A robot's column turns 370° on its base, so its end stop has to give way once and hold the second time. This part swings on a fixed 25 mm pin in the base, between a wall and a washer 26 mm apart, and a lug on the column pushes it from one side to the other. Measured from the pin's axis, the lug's underside passes 152 mm above and the column's plate 234 mm above. At 23° of lean to either side the part rests on an 80 mm long buffer, centred 122 mm from the pin, whose face lies 20 mm from the part's leaning centre line; the lug's flanks lean by 23° too. At full drive torque the lug presses with 62 kN, 165 mm from the pin. It works among dust and grease, and 1,000 are needed a year.

The part is a lever: an eye on the pin and a straight arm that the lug catches. Leaning at 23°, its round tip reaches 175 mm above the pin, so it overlaps the lug by about 23 mm. Upright it reaches 188 mm and clears the plate.

The buffers set the arm's width at 40 mm. The buffer backs the arm close behind the blow, so the pin sees only 62 × (165 − 122) / 122 = 22 kN. With the buffer's force spread over its 80 mm, bending peaks at about 2.0 kN·m. On a section 25 thick and 40 wide that is 300 MPa, above the yield of mild steel, so I use tempered 42CrMo4.

The 25 mm thickness leaves 1 mm of play before the washer, and the 25.5 mm bore lets the lever fall over freely even when dirty. The eye has a radius of 26 mm. The outline is flat, so it is laser cut from plate, tumbled and painted.

CAD program (build123d, mm):

```python
"""Trailing stop, drawn upright: the origin lies on the pin's axis, y points up and z runs along the pin."""

from math import radians, tan
from typing import NamedTuple
from build123d import *

X, Y, Z = Vector(1, 0, 0), Vector(0, 1, 0), Vector(0, 0, 1)


class Holes(NamedTuple):
    """Like holes: their mouths, the way out of the metal, and a kind: clear, blind, ream, tap, tap through, pocket or seat."""

    at: list
    out: Vector
    d: float
    depth: float
    kind: str = "clear"
    fine: float = 0

    @property
    def pitch(self):
        return self.fine or COARSE_PITCH[self.d]


def facing(way, at=(0, 0, 0), turn=0):
    """The place at a point whose z looks that way. Its x lies along X, or along Y if it looks along X, and is then turned."""
    side = Y if abs(way.X) > 0.9 else X
    return Plane(at, x_dir=side - way * side.dot(way), z_dir=way).location * Rot(0, 0, turn)


COARSE_PITCH = {3: 0.5, 4: 0.7, 5: 0.8, 6: 1, 8: 1.25, 10: 1.5, 12: 1.75, 16: 2, 20: 2.5, 24: 3}
TAP_RUN_OUT = 2  # pitches of core hole under a blind thread
DRILL_POINT = 140
EDGE = 0.5  # chamfer at the mouths of seats and reamed holes
STOP_PIN = (25, 70)
STOP_THICKNESS, STOP_EYE_R, STOP_HALF, STOP_LENGTH, STOP_PLAY = 25, 26, 20, 168, 0.5
STOP_EYE = Holes([(0, 0, STOP_THICKNESS)], Z, STOP_PIN[0] + STOP_PLAY, STOP_THICKNESS)


def outline(corners):
    """A polygon; a corner with a third number is rounded to that radius."""
    with BuildSketch() as sketch:
        with BuildLine():
            Polyline([c[:2] for c in corners], close=True)
        make_face()
        for x, y, radius in (c for c in corners if len(c) == 3):
            fillet(sketch.vertices().sort_by_distance((x, y, 0))[0], radius)
    return sketch.sketch.face()


def spun(corners, place=Pos()):
    """The solid that a polygon of (radius, z) sweeps about the z of a place."""
    return place * Solid.revolve(Plane.XZ * outline(corners), 360, Axis.Z)


def hole_section(holes):
    """Half the section of one hole, from 1 above its mouth. Threads are plain, at the major diameter."""
    r, depth = holes.d / 2, holes.depth
    tip = lambda radius, z: [(radius, z), (0, z - radius / tan(radians(DRILL_POINT / 2)))]
    mouth = [(0, 1), (r + EDGE, 1), (r + EDGE, 0), (r, -EDGE)] if holes.kind in ("seat", "ream") else [(0, 1), (r, 1)]
    if holes.kind == "tap":
        core = r - holes.pitch / 2
        return mouth + [(r, -depth), (core, -depth)] + tip(core, -depth - TAP_RUN_OUT * holes.pitch)
    if holes.kind == "ream":
        return mouth + [(r, -depth), (r - 0.1, -depth), (r - 0.1, -depth - 1), (0, -depth - 1)]
    return mouth + [(r, -depth), (0, -depth)]


def drill(*patterns):
    """Cuts patterns of holes in the part that is being built."""
    for holes in patterns:
        cutter = spun(hole_section(holes))
        add([facing(holes.out, at) * cutter for at in holes.at], mode=Mode.SUBTRACT)


with BuildPart() as lever:
    with BuildSketch():
        Circle(STOP_EYE_R)
        SlotCenterPoint((0, STOP_LENGTH / 2), (0, STOP_LENGTH), 2 * STOP_HALF)
    extrude(amount=STOP_THICKNESS)
    drill(STOP_EYE)

result = lever.part
```
